A tray carries small network equipment in one unit of a 10-inch cabinet. It hangs from the two front rails and has no support behind them.

Datum: cabinet centreline, lower boundary of the unit, front faces of the rails.

- Fixing: four M6 screws at 118.25 mm either side of centre, 6.35 and 38.1 mm up. Rail holes may be 1.5 mm out sideways.
- Room: 44.45 mm high; 254 mm nominal panel width in front of the rails, 222.25 mm between them; 170 mm deep behind them.
- Load: 245 N, spread evenly. The loaded tray must stay above the lower boundary.
- Equipment: base up to 185 x 130 mm, 35 mm high, cabled at front and rear, cooled partly from below.
- Mass: up to 0.6 kg.
- Dry indoor air; handled with bare hands.
- 20,000 a year, at low cost.

Sag decides the sheet. The floor's underside is 3.9 mm above the boundary. In 1.5 mm steel I expect about 2.7 mm of sag, to be tested, and the tray can hang 0.5 mm low on its screws. That leaves about 0.7 mm below the sagging floor, still to be tested, and 4 mm above the tallest equipment. A floor 1 mm lower could cross the boundary by 0.3 mm. Sheet of 1.2 mm would sag about 5 mm; 2.0 mm would exceed 0.6 kg.

The walls fold up beside the equipment, so they can be deep enough to work as cantilevers and leave both ends open. The ears fold outward from them, which avoids any joint. Twelve slots let air through the floor.

The moment pulls hardest on the lower screws. A relief with R2 roots therefore runs 2 mm behind each ear's fold, into the wall. S355 gives the corner its strength and sets the 2.5 mm inside radius. Holes of 11 x 7 mm take up the rails' error.

At 20,000 a year a progressive die pierces, folds and parts the shelf from coil. Powder coating follows deburring.

The part in FreeCAD (millimetres):

```python
"""Shelf. Origin: midway between the ears' front faces, level with their lower edges.

This is 1.5 mm in front of the brief's datum (the rails' front faces) and 0.4 mm above it (the unit's lower boundary).
"""

import math

import FreeCAD as App
import Part
from FreeCAD import Vector

UNIT = 44.45
WIDTH = 254
HEIGHT = UNIT - 0.8
RAIL_HOLES_X = 236.5
RAIL_HOLES_Z = 31.75
T = 1.5                     # thicker than the 1 mm that would sag 8 mm, into the next unit
BEND_R = 2.5                # inside all four folds: the least that S355 takes at this gauge
FOLD = BEND_R + T           # outside radius
DEPTH = 150
TRAY_WIDTH = 214
FLOOR_DEPTH = 147
FLOOR_Z = 3.5               # underside of the floor, above the ears' lower edges: room for its sag
CORNER_R = 1
EAR_CORNER_R = 2.5
EAR_HEEL_R = 1.5
HOLE_LENGTH, HOLE_WIDTH = 11, 7
NOTCH_WIDTH = 3             # from the wall to the ear's lower end
NOTCH_R = 2                 # a roomy root, for the lower screw's pull
NOTCH_PAST = 0.5            # beyond the floor's fold on either side
VENT_LENGTH, VENT_WIDTH = 30, 6.5
VENT_ANGLE = 45
VENT_PITCH = 40
VENT_COLUMNS, VENT_ROWS = 4, 3
WALL_X = TRAY_WIDTH / 2             # outer face of a wall
FLOOR_X = WALL_X - FOLD             # where the floor leaves its fold
EAR_X = WALL_X + BEND_R             # where an ear leaves its fold
HEEL_X = WALL_X + NOTCH_WIDTH
WALL_Z = FLOOR_Z + FOLD             # where a wall leaves its fold
NOTCH_X = FLOOR_X - NOTCH_PAST
NOTCH_Y = FOLD + NOTCH_R
NOTCH_Z = WALL_Z + NOTCH_PAST
FRONT_Y = DEPTH - FLOOR_DEPTH
MIDDLE_Y = (FRONT_Y + DEPTH) / 2


def edge_at(shape, x, y, z):
    """Edge whose middle is nearest to the point."""
    point = Vector(x, y, z)
    return min(shape.Edges, key=lambda edge: edge.CenterOfMass.distanceToPoint(point))


def slot(length, width, position, rotation):
    """Slot through the sheet, drawn along X and extruded along Z, then placed."""
    r = width / 2
    x = length / 2 - r
    outline = [
        Part.LineSegment(Vector(-x, -r, 0), Vector(x, -r, 0)),
        Part.Arc(Vector(x, -r, 0), Vector(x + r, 0, 0), Vector(x, r, 0)),
        Part.LineSegment(Vector(x, r, 0), Vector(-x, r, 0)),
        Part.Arc(Vector(-x, r, 0), Vector(-x - r, 0, 0), Vector(-x, -r, 0)),
    ]
    solid = Part.Face(Part.Wire([c.toShape() for c in outline])).extrude(Vector(0, 0, T))
    solid.Placement = App.Placement(position, rotation)
    return solid


# Right half of the floor, and its wall
def fold_middle(radius):
    """Middle of the arc between the floor and the wall."""
    d = radius * math.sqrt(0.5)
    return Vector(FLOOR_X + d, FOLD, WALL_Z - d)


points = [
    Vector(x, FOLD, z)
    for x, z in [
        (0, FLOOR_Z),
        (FLOOR_X, FLOOR_Z),
        (WALL_X, WALL_Z),
        (WALL_X, HEIGHT),
        (WALL_X - T, HEIGHT),
        (WALL_X - T, WALL_Z),
        (FLOOR_X, FLOOR_Z + T),
        (0, FLOOR_Z + T),
    ]
]
profile = [
    Part.LineSegment(points[0], points[1]),
    Part.Arc(points[1], fold_middle(FOLD), points[2]),
    Part.LineSegment(points[2], points[3]),
    Part.LineSegment(points[3], points[4]),
    Part.LineSegment(points[4], points[5]),
    Part.Arc(points[5], fold_middle(BEND_R), points[6]),
    Part.LineSegment(points[6], points[7]),
    Part.LineSegment(points[7], points[0]),
]
shelf = Part.Face(Part.Wire([c.toShape() for c in profile])).extrude(Vector(0, DEPTH - FOLD, 0))
shelf = shelf.makeFillet(CORNER_R, [edge_at(shelf, WALL_X - T / 2, DEPTH, HEIGHT)])

# Fold from the wall to the ear
fold = (
    Part.makeCylinder(FOLD, HEIGHT, Vector(EAR_X, FOLD, 0))
    .cut(Part.makeCylinder(BEND_R, HEIGHT, Vector(EAR_X, FOLD, 0)))
    .common(Part.makeBox(FOLD, FOLD, HEIGHT, Vector(EAR_X - FOLD, 0, 0)))
)

# Ear: its rear face bears on the rail of the 10-inch rack
ear = Part.makeBox(WIDTH / 2 - EAR_X, T, HEIGHT, Vector(EAR_X, 0, 0))
ear = ear.makeFillet(EAR_CORNER_R, [edge_at(ear, WIDTH / 2, T / 2, z) for z in (0, HEIGHT)])
holes = [
    slot(
        HOLE_LENGTH,
        HOLE_WIDTH,
        Vector(RAIL_HOLES_X / 2, 0, HEIGHT / 2 + z),
        App.Rotation(Vector(1, 0, 0), -90),
    )
    for z in (-RAIL_HOLES_Z / 2, RAIL_HOLES_Z / 2)
]
shelf = shelf.fuse(fold).fuse(ear.cut(holes))

# Relief, the ear's heel on one side of it and the floor's front edge on the other
notch = Part.makeBox(
    HEEL_X - NOTCH_X, 2 * NOTCH_Y, 2 * NOTCH_Z, Vector(NOTCH_X, -NOTCH_Y, -NOTCH_Z)
)
notch = notch.makeFillet(NOTCH_R, notch.Edges)
front = Part.makeBox(NOTCH_X, FOLD, T, Vector(0, FRONT_Y, FLOOR_Z))
front = front.makeFillet(CORNER_R, [edge_at(front, NOTCH_X, FRONT_Y, FLOOR_Z + T / 2)])
shelf = shelf.cut(notch)
shelf = shelf.makeFillet(EAR_HEEL_R, [edge_at(shelf, HEEL_X, T / 2, 0)])
shelf = shelf.fuse(front).removeSplitter()

shelf = shelf.fuse(shelf.mirror(Vector(0, 0, 0), Vector(1, 0, 0))).removeSplitter()

# Vents
vents = [
    slot(
        VENT_LENGTH,
        VENT_WIDTH,
        Vector(
            (i - (VENT_COLUMNS - 1) / 2) * VENT_PITCH,
            MIDDLE_Y + (j - (VENT_ROWS - 1) / 2) * VENT_PITCH,
            FLOOR_Z,
        ),
        App.Rotation(Vector(0, 0, 1), VENT_ANGLE),
    )
    for i in range(VENT_COLUMNS)
    for j in range(VENT_ROWS)
]

result = shelf.cut(vents).removeSplitter()
Part.show(result)
```
